Under the drone hang two parcel-release mechanisms, and each needs a dust cover: 80 a year. Datum: the belly's face at the mechanism's centre, x away from the craft's middle, depths downward, mm.

The mechanism fills x ±36.5 and y -50.5 to +41. Fixing faces stand at x = ±36.7, with M3 threads at y = ±10, depth 31.5.

Below, two jaws and a sensor must stick out to about depth 102, within x ±27 and y ±39. The hook swings out to x = -28 there. The parcel's top lies at 106.5, and neighbouring pads begin at y = ±81.

A 22 mm landing-gear tube crosses along y, its axis at depth 16. Leads leave toward the craft's middle, close under the belly. A thin sensor lead also passes right through along x, 12 off centre. The cover comes off downward for service. It carries no load but rotor wash.

I make it a tub that slides up over the mechanism from below: 76 × 110 × 96 mm outside, with a 1.3 mm wall. Inside, the ends just meet the fixing faces, and the servo keeps more than 3 mm. The floor ends about 10 mm above the parcel.

The floor has a 62 × 84 mm mouth. That passes the jaws and the sensor, and leaves a rim that stiffens the tub. The swinging hook sets the width: the hook's heel sweeps a radius of 63.3 mm about a pivot at x = 0, depth 38.5, and the mouth's upper edge lies at 64.6 mm, which gives the hook 1.3 mm. With a 58 mm mouth the edge would lie at 63.7 mm. Play in the screw holes (0.2 mm) and the print's error (about 0.3 mm) can use up that 0.4 mm, and the hook would then rub as it lets the parcel go. From the 1.3 mm they leave 0.8 mm.

Notches in the upper rim let it go on with everything else in place. Two are 25 mm wide with round ends, for the gear tube. The one toward the middle is 96 × 14 mm, for the leads, and the outer one 34 × 6 mm, for the sensor's lead.

Four 3.4 mm holes take the screws, two at each end.

Printed in PA12 powder, it needs no draft, so the walls stay parallel to the fixing faces. Upright edges are rounded to 6 mm, which helps a thin wall survive knocks.

The part in CadQuery (millimetres):

```python
"""Release housing. A tub that keeps the rotors' dust off a release mechanism; its rim is z = 0, 0.5 mm below the belly, and z points up."""

import cadquery as cq

CLEAR = {2: 2.4, 2.5: 2.9, 3: 3.4, 4: 4.5, 5: 5.5, 6: 6.2, 8: 8.4}  # clearance holes
ARM_Z = 455
PLATE_T = 1.5
FRAME_GAP = 50
FLOOR_Z = ARM_Z - FRAME_GAP / 2
BELLY_Z = FLOOR_Z - PLATE_T
LEG_CLAMP_H = 16
HOOP_NOTCH_W = 25
HOUSING, HOUSING_WALL, HOUSING_R, HOUSING_GAP = (76, 110, 96), 1.3, 6, 0.5
HOUSING_MOUTH, LEAD_NOTCHES = (62, 84), ((96, 14), (34, 6))  # the notches' width and depth: toward the middle, and outward
BLOCK_Z = 388
BLOCK_H = 18
HOUSING_SCREWS = [(y, BLOCK_H / 2) for y in (-10, 10)]


def rounded_rect(w, h, r):
    return cq.Sketch().rect(w, h).vertices().fillet(r)


length, width, height = HOUSING
housing = (
    cq.Workplane("XY", origin=(0, 0, -height))
    .box(*HOUSING, centered=(True, True, False))
    .edges("|Z")
    .fillet(HOUSING_R)
    .faces("<Z")
    .edges()
    .fillet(2.5)
    .faces(">Z")
    .shell(-HOUSING_WALL)
)

# wide enough to clear the swinging hook's heel by 1.3 mm
mouth = (
    cq.Workplane("XY", origin=(0, 0, -height))
    .placeSketch(rounded_rect(*HOUSING_MOUTH, 4))
    .extrude(HOUSING_WALL)
)
hoop_notch = (
    cq.Workplane("XZ")
    .slot2D(2 * LEG_CLAMP_H + HOOP_NOTCH_W, HOOP_NOTCH_W, 90)
    .extrude(width, both=True)
)
housing = housing.cut(mouth).cut(hoop_notch)

for side, (across, deep) in zip((-1, 1), LEAD_NOTCHES):
    lead_notch = (
        cq.Workplane("YZ")
        .placeSketch(rounded_rect(across, 2 * deep, 4))
        .extrude(side * length)
    )
    housing = housing.cut(lead_notch)

screws = (
    cq.Workplane("YZ")
    .pushPoints([(y, z + BLOCK_Z - BELLY_Z + HOUSING_GAP) for y, z in HOUSING_SCREWS])
    .circle(CLEAR[3] / 2)
    .extrude(length, both=True)
)

result = housing.cut(screws)
```
